We need the right-hand side of the lower module of a battery cabinet, 575 mm deep and 312 mm high. Measure from its outer face, mid-depth and underside.

- Floor sill, top rail and rear wall end 31 mm in.
- M12 feet enter from below, 15.5 mm in and 270 mm before and behind the middle. Each screws into a nut on a 3 mm plate that is welded into the corner, and carries up to 805 N.
- Above them, 13.8 mm front and 10.8 mm rear pins locate the upper module, which must seat one way only. Its M6 tie screw lies 246 mm before the middle.
- Two grips with 93.6 x 53.6 mm collars, and 6.4 mm bosses ±55 and ±29 mm from their centres, sit 175 mm either side of the middle, 125 mm up. Each lifts 210 N.
- An M20 cable entry lies 30 mm behind the front, 200 mm up. The flap's M5 pivot is 10 mm behind the front, 45.5 mm up, on the inner side.
- A 568 mm stack is lowered between two sides, 650 mm apart outside.

Dry room; 10,000 a year. We have no press for such panels.

This side has to be a panel and two corner columns at once. With no large press, I laser-cut it from 1.5 mm DC01 steel, fold it and powder-coat it.

The front and rear edges fold round into posts 31 mm wide with 18 mm returns, which saves two separate posts. A post's face and return alone have about 60 mm2 at the pivot hole, so a foot's load gives 805 / 60 = 13 N/mm2 in compression.

Flanges 31 mm wide run over the post ends at top and bottom, with a 0.2 mm gap for welding. Two sides then leave 650 - 62 = 588 mm, or 10 mm at each end of the stack.

The top holes are 14.8 mm in front and 11.8 mm behind. Each pin has 1 mm of play, but a module turned round brings a 13.8 mm pin to an 11.8 mm hole and cannot seat.

The grip cut-outs are 94.1 x 54.1 mm, so the collar bears directly on the sheet's edge when the module is lifted.

CAD program (CadQuery, mm):

```python
"""Lower right wall."""

import cadquery as cq

DEPTH = 575
MODULE_H = 312
FRONT_Y = -DEPTH / 2
SHEET = 1.5
RELIEF = 4  # corner relief, from the outside of a fold
SEAM = 0.2  # welding gap at a folded corner
POST_W = 31
POST_D = 18
FLAP_Z = 23.5
PIVOT_BACK = 10
PIVOT_UP = 22
PIVOT_Y, PIVOT_Z = FRONT_Y + PIVOT_BACK, FLAP_Z + PIVOT_UP
PIVOT_M = 5
GRIP_Y = 175
GRIP_Z = 125
GRIP_MOUTH = (90, 50)
GRIP_WALL = 1.8
GRIP_BOSS_HOLE = 7.5
GRIP_SCREWS = [(x, y) for x in (-55, 55) for y in (-29, 29)]
GRIP_CUT, GRIP_CUT_R = [side + 2 * GRIP_WALL + 0.5 for side in GRIP_MOUTH], 6
SIDE_ENTRY_Y, SIDE_ENTRY_Z = FRONT_Y + 30, 200
SIDE_ENTRY_D = 20.2  # gland hole M20
FOOT_Y = 270
CORNER_HOLE = 14.8
KEY_HOLE = 11.8
TIE_SCREW_Y = -246  # a screw M6 behind the flap draws the modules together on this side
CLINCH = {3: (4.2, 6.3, 1.5), 4: (5.4, 7.9, 2), 5: (6.4, 8.7, 2), 6: (8.7, 11, 4)}  # hole, body, height
CLEAR = {3: 3.4, 4: 4.5, 5: 5.5, 6: 6.6, 8: 9, 10: 11}


def block(x0, x1, depth, z0, z1):
    """A box between its ends in x and z, centred in y."""
    return cq.Workplane("XY", origin=(x0, 0, z0)).box(x1 - x0, depth, z1 - z0, centered=(False, True, False))


h = MODULE_H
z0, z1 = SHEET + SEAM, h - SHEET - SEAM

# side sheet with a folded post at each end
wall = (
    block(0, POST_W, DEPTH, z0, z1)
    .edges("|Z")
    .fillet(2 * SHEET)
    .cut(block(SHEET, POST_W - SHEET, DEPTH - 2 * SHEET, z0, z1).edges("|Z").fillet(SHEET))
    .cut(block(POST_W - 2 * SHEET, POST_W + SHEET, DEPTH - 2 * POST_D, z0, z1))
)
for z in (0, h - RELIEF):
    wall = wall.cut(block(0, RELIEF, DEPTH, z, z + RELIEF))

# flanges at the bottom and the top
flange_d = DEPTH - 2 * RELIEF
flanges = (
    block(0, POST_W, flange_d, 0, h)
    .edges("|Y and <X")
    .fillet(2 * SHEET)
    .cut(block(SHEET, POST_W + SHEET, flange_d, SHEET, h - SHEET).edges("|Y and <X").fillet(SHEET))
)
wall = wall.union(flanges)
for z in (0, h - SHEET):  # the flanges run on over the posts
    wall = wall.union(block(RELIEF, POST_W, DEPTH, z, z + SHEET))

# grips and side entry
grips = [(-GRIP_Y, GRIP_Z), (GRIP_Y, GRIP_Z)]
screws = [(u + x, v + y) for u, v in grips for x, y in GRIP_SCREWS]
wall = (
    wall.cut(cq.Workplane("YZ").pushPoints(grips).rect(*GRIP_CUT).extrude(SHEET).edges("|X").fillet(GRIP_CUT_R))
    .cut(cq.Workplane("YZ").pushPoints(screws).circle(GRIP_BOSS_HOLE / 2).extrude(SHEET))
    .cut(cq.Workplane("YZ").moveTo(SIDE_ENTRY_Y, SIDE_ENTRY_Z).circle(SIDE_ENTRY_D / 2).extrude(SHEET))
)

# flap pivot
wall = wall.cut(
    cq.Workplane("YZ", origin=(POST_W, 0, 0)).moveTo(PIVOT_Y, PIVOT_Z).circle(CLEAR[PIVOT_M] / 2).extrude(-SHEET)
)

# holes in the flanges
feet = [(POST_W / 2, -FOOT_Y), (POST_W / 2, FOOT_Y)]
wall = wall.cut(cq.Workplane("XY").pushPoints(feet).circle(CORNER_HOLE / 2).extrude(SHEET))
seam = {-FOOT_Y: CORNER_HOLE, FOOT_Y: KEY_HOLE, TIE_SCREW_Y: CLINCH[6][0]}
for v, d in seam.items():
    wall = wall.cut(cq.Workplane("XY", origin=(POST_W / 2, v, h - SHEET)).circle(d / 2).extrude(SHEET))

result = wall.mirror("YZ")  # the right side mirrors the left
```
